Each spray boom of a drone is held by a folding stay. This part is the stay's upper pivot. Datum: the pivot's axis and the middle plane of the stay's tongue.

- Mounting plate: an upright face 16.3 mm behind the axis. Two M3 screws come through it from behind, 12 and 23 below the axis and 2.5 to one side of the middle plane, and reach 5 mm into the part. The plate's top edge is level with the axis.
- Stay: a tongue 5 thick and 12 wide, rounded about its 4.1 mm eye. At 16 from the axis it thickens to a 12 mm rod. A 0.8 washer lies on each side.
- Pivot: an M4 screw.
- Swing: from 80° above the plate's normal to 28.7° below it. The part must stop the stay at both ends.
- Force: 190 N along the lowered stay, either way.
- Outdoors, in spray. 300 a year.

Pivot and both stops can share one milled piece. I cut a recess into an 11.6 mm block of 6061-T6. It is 6.6 deep, just the tongue and its two washers, and its flanks are the stops at 80° and -28.7°. The open side lets the stay be laid in, and the remaining 5 mm wall carries the M4 screw in a 4.1 mm hole.

Outline, recess and pivot hole come from one side, so the stop angles don't depend on a second setting. Along the stay's path the outline keeps within about 14.5 mm of the axis, short of where the rod thickens.

The back is 41 mm high: 12 mm stands above the plate, behind the upper stop, and 29 mm bears on it, since the pull acts above both screws and pries on them. With the foot as fulcrum, 190 N gives the upper screw about 330 N, or 65 MPa in M3. The blind threads are 6.5 deep. The finish is anodised.

CAD program (OpenSCAD, mm):

```openscad
/* Stay bracket. The origin is on the pivot's axis, at the outer face of the 5 mm wall; the tongue's middle plane is at z = 8.3. x points away from the plate, y up it. */

$fn = 96;
eps = 0.01;

M3_TAP = 2.5;
SPLAY = 7;
SIDE_UP = 139;
SOCKET_FLAT = 13.3;
NOZZLES_X = [62, 570, 1122];
STAY_OUT = 3;
STAY_UP = 484;
STAY_FOLDED = 3;
END_D = 12;
STAY_HOLE = 4.1;
EYE_UP = 34;
BRACKET_T = 5;
BRACKET_H = 11.6;
BRACKET_SCREWS = [-12, -23];
BRACKET_DEEP = [6.5, 8];

// the stay's lean from the vertical when the boom is down
STAY_DOWN = atan2(NOZZLES_X[1] - STAY_OUT, SIDE_UP + EYE_UP - STAY_UP) - SPLAY;

function polar(radius, angle) = [radius * cos(angle), radius * sin(angle)];

// The room of a blind M3 hole, down from z = 0.
module tapped(depth, drilled) {
    cone = M3_TAP / 2 / tan(70);
    rotate_extrude()
        polygon([
            [0, eps], [0, -drilled - cone], [M3_TAP / 2, -drilled],
            [M3_TAP / 2, -depth], [1.5, -depth], [1.5, eps]
        ]);
}

BRACKET_BACK = -SOCKET_FLAT - STAY_OUT;

module bracket_outline() {
    foot = BRACKET_SCREWS[1] - 6;
    hull() {
        polygon([[BRACKET_BACK, foot], [0, 0], [BRACKET_BACK, 12]]);
        translate([BRACKET_BACK + 6, foot + 3]) circle(3);
        translate([7, -11]) circle(3);
        circle(8);
        translate([-4, 10]) circle(3);
    }
}

// The room in which the stay's tongue swings; its flanks are the stops.
module bracket_recess() {
    hull() {
        circle(END_D / 2 + 0.05);
        for (lean = [STAY_DOWN, STAY_FOLDED])
            translate(polar(3 * END_D, 90 - SPLAY - lean))
                circle(END_D / 2 + 0.05);
    }
}

difference() {
    linear_extrude(BRACKET_H) bracket_outline();
    translate([0, 0, BRACKET_T])
        linear_extrude(BRACKET_H) bracket_recess();
    translate([0, 0, -eps])
        cylinder(d = STAY_HOLE, h = BRACKET_T + 2 * eps);
    for (up = BRACKET_SCREWS)
        translate([BRACKET_BACK, up, BRACKET_H / 2])
            rotate([0, -90, 0])
                tapped(BRACKET_DEEP[0], BRACKET_DEEP[1]);
}
```
